Our robot car steers by running its two rear wheels against each other, which drags the undriven front wheels sideways. Those front wheels need a tread that lets go: sideways friction of 0.55 at most on hard floors, under 2.7 N per wheel.

The rim is a bought ABS moulding. Its seat is 63 mm in diameter and 18 mm wide, between two lips of 64.5 mm that can't be removed. The axle sits 35 mm above the floor, and the car must stand level. The tread must not creep round the rim or come off. Indoor use, 20 a year.

Low friction calls for a hard tread, but a hard ring won't stretch over the rim's lips as rubber does. So the ring is split. It is printed in PA12 powder, lying flat, and dyed black. Twenty a year don't justify a mould.

The outside is 70 mm, for the 35 mm axle height, with 24 cross ribs 5.2 mm wide and 2 mm high. The bore is 63.1 mm and the width 17.6 mm, so it drops into the seat with a little play for glue.

The 0.8 mm split lies in a groove between two ribs, so no rib is cut. The band there is only (66 - 63.1) / 2 = 1.45 mm thick and bends easily. To pass a lip, the bore must grow by 1.4 mm, which opens the split by π x 1.4 = 4.4 mm. Once seated, the lips hold it sideways and glue stops it creeping. The friction on real floors is still to be measured.

The part in CadQuery (millimetres):

```python
"""Idle tread. Split in one groove, so that it springs over the rim's lip."""

import cadquery as cq

TYRE_D, TYRE_W, TREAD_D = 70, 18, 66
RIBS, RIB_W = 24, 5.2
RIM_SEAT_D = 63
IDLE_TREAD_W, IDLE_TREAD_BORE, IDLE_TREAD_SPLIT = TYRE_W - 0.4, RIM_SEAT_D + 0.1, 0.8


def tread(bore, width):
    ribs = (
        cq.Workplane("XY")
        .polarArray(TYRE_D / 2, 0, 360, RIBS)
        .rect(2 * (TYRE_D - TREAD_D), RIB_W)
        .extrude(width / 2, both=True)
    )
    envelope = (
        cq.Workplane("XY")
        .circle(TYRE_D / 2)
        .circle(bore / 2)
        .extrude(width / 2, both=True)
    )
    return (
        cq.Workplane("XY")
        .circle(TREAD_D / 2)
        .extrude(width / 2, both=True)
        .union(ribs)
        .intersect(envelope)
    )


split = (
    cq.Workplane("XY")
    .box(RIB_W, IDLE_TREAD_SPLIT, TYRE_W)
    .translate((TREAD_D / 2, 0, 0))
    .rotate((0, 0, 0), (0, 0, 1), 180 / RIBS)
)

result = tread(IDLE_TREAD_BORE, IDLE_TREAD_W).cut(split)
```
